The table of a linear slide carries 20 kg and 300 N of thrust; 800 are needed yearly. Origin: mid-length, mid-width, rail base. The rail's top is at z 55 and reaches out to y ±26.3. Six 24 mm rollers, topped by spacers at z 54.5, stand at x −40, 0, 40: at y −40 on studs with an 8 mm pilot and M6 thread, at y +40 on 6 mm shanks, 0.75 mm eccentric to take up the play, with M6 nuts and 12 mm washers, 8.6 mm high together, which must stay below the table. Two belt clamps, 49 wide, have their backs at x ±57.5, move 2.5 mm inward and pull up to 650 N each through M6 screws at y ±20, z 63; a 6 mm pin at y 0 guides each. Their pressure plates reach in to x ±45, 32 wide, up to z 57.7. End caps take M4 at y ±41.5, z 63, and reach 4 mm in under the table's ends, out to its full width. Tooling needs M6 on 120 x 100, 94 x 59 and 36 x 95; a switch flag needs M3 at x ±57.5, z 44 and 51.5. Height limit 80 mm.

One constant section can give the table, the roller seats, skirts beside the rollers and a tunnel for the belt's plates, so I extrude it in 6063 and mill only what must be true. It is 135 long and 117 wide, from z 38 to 70.

The seats at z 54.5 leave 15.5 mm of metal for the studs. All stud holes are cut in one set-up with the seats, which keeps the rollers square. On the adjustable side, 15.5 mm recesses go down to z 59.5: the nuts end at 68.1, and 5 mm remains to clamp on.

The underside runs at z 56.5, 1.5 mm over the rail, and rises to 58.2 above the pressure plates. Bays cut back to x ±55 give the clamps their 2.5 mm. The guide-pin bores have 1.8 mm of metal below them, so the tunnel can't be much higher. Two raised lands carry the tooling, and the ribbed middle lies 2 mm lower.

The part in FreeCAD (millimetres):

```python
"""Carriage."""

import math

import FreeCAD as App
import Part
from FreeCAD import Vector

PITCH = {3: 0.5, 4: 0.7, 5: 0.8, 6: 1.0, 8: 1.25}  # ISO 261, coarse
DRILL_POINT = 140
DRILL_PAST = 3  # pitches of drilled hole under a thread
LEAD_IN = 0.4
TABLE_L, TABLE_W, TABLE_Z, TABLE_EDGE = 135, 117, 70, 0.8
LAND_Y, DECK_Z = 25.5, 68
RIB_W, RIB_H, RIB_PITCH = 3.5, 0.5, 10.5
BRIDGE_Y, BRIDGE_Z = 27.5, 56.5
TUNNEL_Y, TUNNEL_Z = 17.5, 58.2  # over the pressure plates
WING_Z = 54.5
SKIRT_T, SKIRT_Z = 4.5, 38
FLUTE_ZS, FLUTE_W, FLUTE_DEEP = [41.5 + 3.5 * k for k in range(4)], 0.8, 0.3
BAY_X, BAY_R = 55, 2.2  # where the belt clamps sit; between them they take up one pitch of the belt
STEP_X, STEP_DEEP = 53, 0.5
TABLE_GRIDS, TABLE_THREAD = ((120, 100), (94, 59), (36, 95)), 9  # M6
FLAG_X, FLAG_ZS = 57.5, (44, 51.5)  # M3
ROLLER = (8, 24, 11)  # LFR50/8-8
ROLLER_XS, ROLLER_Y = (-40, 0, 40), 40
PILOT_DEEP = 4
RECESS_D, RECESS_Z = 15.5, 59.5
CAP_TONGUE = 4
CAP_PLAY = 0.2
CAP_SCREW_Y, END_SCREW_Z, CAP_THREAD = 41.5, 63, 10
TENSION_Y, TENSION_THREAD = 20, 19
PIN_D = 6
PIN_L = 30
PIN_Z, PIN_IN_CLAMP, PIN_PLAY = END_SCREW_Z, 12, 0.05
PIN_BORE = PIN_L - PIN_IN_CLAMP + 1
BOTH = (-1, 1)


def outline(corners):
    """A face on the YZ plane through corners (y, z) or (y, z, radius)."""
    points = [Vector(0, c[0], c[1]) for c in corners]
    edges, ends = [], []
    for i, corner in enumerate(corners):
        point = points[i]
        if len(corner) < 3:
            ends.append((point, point))
            continue
        radius = corner[2]
        before = (points[i - 1] - point).normalize()
        after = (points[(i + 1) % len(points)] - point).normalize()
        half = before.getAngle(after) / 2
        start = point + before * (radius / math.tan(half))
        end = point + after * (radius / math.tan(half))
        middle = point + (before + after).normalize() * (radius / math.sin(half) - radius)
        edges.append(Part.Arc(start, middle, end).toShape())
        ends.append((start, end))
    for (_, a), (b, _) in zip(ends, ends[1:] + ends[:1]):
        edges.append(Part.LineSegment(a, b).toShape())
    return Part.Face(Part.Wire(Part.sortEdges(edges)[0]))


def mirrored(half):
    return half + [(-u, *rest) for u, *rest in half[::-1]]


def turned(corners):
    """A solid about z through corners (radius, z)."""
    points = [Vector(r, 0, z) for r, z in corners]
    face = Part.Face(Part.makePolygon(points + points[:1]))
    return face.revolve(Vector(0, 0, 0), Vector(0, 0, 1), 360)


def facing(point, normal):
    """A place on a face, its z pointing out of the metal."""
    return App.Placement(Vector(*point), App.Rotation(Vector(0, 0, 1), Vector(*normal)))


def point_length(d):
    return d / 2 / math.tan(math.radians(DRILL_POINT / 2))


def blind_hole(d, depth, drill, drilled):
    """A hole from z = 0 down: lead-in, finished diameter, and the drill's hole under it."""
    step = [(d / 2, -depth), (drill / 2, -depth)] if drill < d else []
    return turned([(0, 0), (d / 2 + LEAD_IN, 0), (d / 2, -LEAD_IN), *step, (drill / 2, -drilled), (0, -drilled - point_length(drill))])


def tapped_hole(d, depth):
    return blind_hole(d, depth, d - PITCH[d], depth + DRILL_PAST * PITCH[d])


def open_hole(d, depth, lead=LEAD_IN):
    return turned([(0, 0), (d / 2 + lead, 0), (d / 2, -lead), (d / 2, -depth), (0, -depth)])


def drilled_at(solid, hole, places):
    """The solid with the hole cut at each place."""
    return solid.cut([hole.transformed(place.toMatrix()) for place in places])


def flutes(face):
    """The four fine grooves, upward on a face at u = face."""
    return [p for z in FLUTE_ZS for p in ((face, z - FLUTE_W / 2), (face - FLUTE_DEEP, z), (face, z + FLUTE_W / 2))]


def carriage_section():
    half, skirt = TABLE_W / 2, TABLE_W / 2 - SKIRT_T
    side = [(TUNNEL_Y + BRIDGE_Z - TUNNEL_Z, TUNNEL_Z, 0.5), (TUNNEL_Y, BRIDGE_Z, 0.5)]
    side += [(BRIDGE_Y, BRIDGE_Z, 0.5), (BRIDGE_Y, WING_Z), (skirt, WING_Z), (skirt, SKIRT_Z, 0.5), (half, SKIRT_Z, 0.5), *flutes(half)]
    side += [(half, TABLE_Z - TABLE_EDGE), (half - TABLE_EDGE, TABLE_Z), (LAND_Y, TABLE_Z), (LAND_Y, DECK_Z)]
    # one rib to the side, and half of the middle one
    foot, top = RIB_W / 2, RIB_W / 2 - RIB_H / math.tan(math.radians(60))
    side += [(RIB_PITCH + foot, DECK_Z), (RIB_PITCH + top, DECK_Z + RIB_H), (RIB_PITCH - top, DECK_Z + RIB_H), (RIB_PITCH - foot, DECK_Z)]
    side += [(foot, DECK_Z), (top, DECK_Z + RIB_H)]
    return outline(mirrored(side))


def both_ends(solid):
    return [solid, solid.rotated(Vector(0, 0, 0), Vector(0, 0, 1), 180)]


def pockets(x, z):
    """Round-cornered cutters between the lands, from x outward and from z up."""
    box = Part.makeBox(TABLE_L, 2 * LAND_Y, TABLE_Z, Vector(x, -LAND_Y, z))
    upright = [e for e in box.Edges if e.BoundBox.ZLength > TABLE_Z / 2]
    return both_ends(box.makeFillet(BAY_R, upright))


TABLE_HOLES = [(i * l / 2, k * w / 2) for l, w in TABLE_GRIDS for i, k in ((-1, -1), (1, -1), (1, 1), (-1, 1))]
CORNERS = [(end, side) for end in BOTH for side in BOTH]
SKIRT_X = TABLE_L / 2 - CAP_TONGUE - CAP_PLAY

carriage = carriage_section().translated(Vector(-TABLE_L / 2, 0, 0)).extrude(Vector(TABLE_L, 0, 0))
carriage = carriage.cut(pockets(BAY_X, WING_Z))  # bays for the belt clamps
carriage = carriage.cut(pockets(STEP_X, DECK_Z - STEP_DEEP))  # a step ends the ribs
# the skirts stop short of the caps
carriage = carriage.cut(both_ends(Part.makeBox(TABLE_L, 2 * TABLE_W, WING_Z, Vector(SKIRT_X, -TABLE_W, 0))))
carriage = carriage.removeSplitter()

carriage = drilled_at(carriage, tapped_hole(6, TABLE_THREAD), [facing((x, y, TABLE_Z), (0, 0, 1)) for x, y in TABLE_HOLES])
for y, above, below in ((-ROLLER_Y, (6, TABLE_Z - WING_Z), (ROLLER[0], PILOT_DEEP)), (ROLLER_Y, (RECESS_D, TABLE_Z - RECESS_Z), (6, RECESS_Z - WING_Z))):
    # fixed studs near, eccentric studs far
    carriage = drilled_at(carriage, open_hole(*above), [facing((x, y, TABLE_Z), (0, 0, 1)) for x in ROLLER_XS])
    carriage = drilled_at(carriage, open_hole(*below), [facing((x, y, WING_Z), (0, 0, -1)) for x in ROLLER_XS])
for y, d, depth in ((TENSION_Y, 6, TENSION_THREAD), (CAP_SCREW_Y, 4, CAP_THREAD)):
    x = BAY_X if y < LAND_Y else TABLE_L / 2
    places = [facing((end * x, side * y, END_SCREW_Z), (end, 0, 0)) for end, side in CORNERS]
    carriage = drilled_at(carriage, tapped_hole(d, depth), places)
pin_hole = blind_hole(PIN_D + PIN_PLAY, PIN_BORE, PIN_D + PIN_PLAY, PIN_BORE)
carriage = drilled_at(carriage, pin_hole, [facing((end * BAY_X, 0, PIN_Z), (end, 0, 0)) for end in BOTH])
places = [facing((end * FLAG_X, side * TABLE_W / 2, z), (0, side, 0)) for end, side in CORNERS for z in FLAG_ZS]
carriage = drilled_at(carriage, open_hole(3, SKIRT_T), places)  # for a sensor flag

result = carriage
Part.show(result)
```
